- Hangs a standard hobby servo on its side under an acrylic tray, to tilt a camera inside a dry hull.
- Datum: the servo's output axis; forward and up, in mm.
- Servo case: from 10.1 ahead to 30.3 behind, 20 high. Screw holes in its ears: 14.65 ahead and 34.85 behind, 5 above and below, for M3.
- The case slides through this part until its ears seat. A flat lead, 3.9 x 1.3, leaves its front end level with the axis and must pass too.
- Tray: underside 10.4 above the axis, 5 thick, with two slots 7.6 x 5.6 centred 16.9 ahead and 37.1 behind.
- Stall torque 0.33 N m about the axis; servo 41 g.
- Two a year, alongside the tray.

The torque acts in the plane of the servo's ears, so a flat plate in that plane carries it without bending. It is laser-cut from the same 5 mm acrylic as the tray, and the two cement together.

The plate is a U, 61 mm long. Its opening is 41 mm for the 40.4 mm case, and the tray closes the top. A 5 mm bar runs beneath, and the 10 mm uprights carry the ear holes, 3.4 mm across.

Two tabs, 7 mm wide, rise through the tray's full thickness. They stand 54 mm apart, so stall torque puts only 0.33 / 0.054 = 6 N on each. The uprights' shoulders rest against the tray's underside and keep the servo level while the cement cures.

A notch 1.6 by 5 mm at the front of the opening lets the lead through with the case.

CAD program (build123d, mm):

```python
"""Servo frame."""

from build123d import *

TRAY_T = 5
TILT_Z = -10.4
SERVO_L = 40.4
SERVO_AXIS = 10.1
SERVO_HOLES = (49.5, 10)
SERVO_MID = SERVO_AXIS - SERVO_L / 2
SERVO_FRAME_L, SERVO_FRAME_BAR, SERVO_TAB_W, SERVO_PLAY, SERVO_LEAD_WAY = 61, 5, 7, 0.6, (1.6, 5)
CLEAR = {3: 3.4, 3.5: 4, 4: 4.5, 6: 6.6}
SERVO_TABS = [SERVO_MID + way * (SERVO_FRAME_L - SERVO_TAB_W) / 2 for way in (-1, 1)]
SERVO_SCREWS = [(SERVO_MID + x * SERVO_HOLES[0] / 2, y * SERVO_HOLES[1] / 2) for x in (-1, 1) for y in (-1, 1)]


def servo_frame_outline():
    with BuildSketch() as outline:
        with Locations((SERVO_MID, -TILT_Z)):
            Rectangle(SERVO_FRAME_L, -2 * TILT_Z + SERVO_FRAME_BAR, align=(Align.CENTER, Align.MAX))
            fillet(outline.vertices().group_by(Axis.Y)[0], 3)
            Rectangle(SERVO_L + SERVO_PLAY, -2 * TILT_Z, align=(Align.CENTER, Align.MAX), mode=Mode.SUBTRACT)
        with Locations((SERVO_AXIS + SERVO_PLAY / 2, 0)):
            Rectangle(*SERVO_LEAD_WAY, align=(Align.MIN, Align.CENTER), mode=Mode.SUBTRACT)
        with Locations(*[(x, -TILT_Z) for x in SERVO_TABS]):
            Rectangle(SERVO_TAB_W, TRAY_T, align=(Align.CENTER, Align.MIN))
    return outline.sketch


with BuildPart() as frame:
    extrude(servo_frame_outline(), amount=TRAY_T)
    with Locations(*SERVO_SCREWS):
        Hole(CLEAR[3] / 2)

result = frame.part
```
